Two 20 mm holes in a robot's forearm each pass a finished bundle of wires with a soft 3 mm air hose among them, 7.8 mm thick in all, that twists and pulls on one side of the hole and must lie still on the other. One hole is in a 3 mm steel plate; the other is a bore with 7 mm of free depth behind a hub's spigot. What fills the gap must grip the bundle, keep it off the edges and go on after the plugs have been fitted; it works dry, indoors, and 400 are needed a year.

Plugs are wider than the bundle, so a closed ring could never be threaded on. This one has a 0.4 mm slit from bore to rim and is opened over the wires.

Its bore is the bundle's own 7.8 mm. The outside is 21 mm for a 20 mm hole, and pressing it in shortens the rim by about 3 mm. That closes the slit and squeezes the rubber onto the wires, which gives the grip without a clamp or tie.

A thickness of 6 mm fits the 7 mm depth in the bore. In the 3 mm plate it stands out 1.5 mm on each side, so the wires can't reach the edge.

Nitrile rubber is soft enough not to cut the insulation. The ring is flat with straight sides, so it is laser cut from sheet; a mould would add nothing.

The part in FreeCAD (millimetres):

```python
"""Forearm bush."""

import FreeCAD as App
import Part
from FreeCAD import Vector

BUSH_T = 6
BUSH_SQUEEZE = 1
BUSH_SLIT = 0.4

hole = 20
bundle = 7.8
squeeze = BUSH_SQUEEZE

bush = Part.makeCylinder((hole + squeeze) / 2, BUSH_T)
bush = bush.cut(Part.makeCylinder(bundle / 2, BUSH_T))
bush = bush.cut(Part.makeBox(hole, BUSH_SLIT, BUSH_T, Vector(0, -BUSH_SLIT / 2, 0)))

result = bush.Solids[0]
Part.show(result)
```
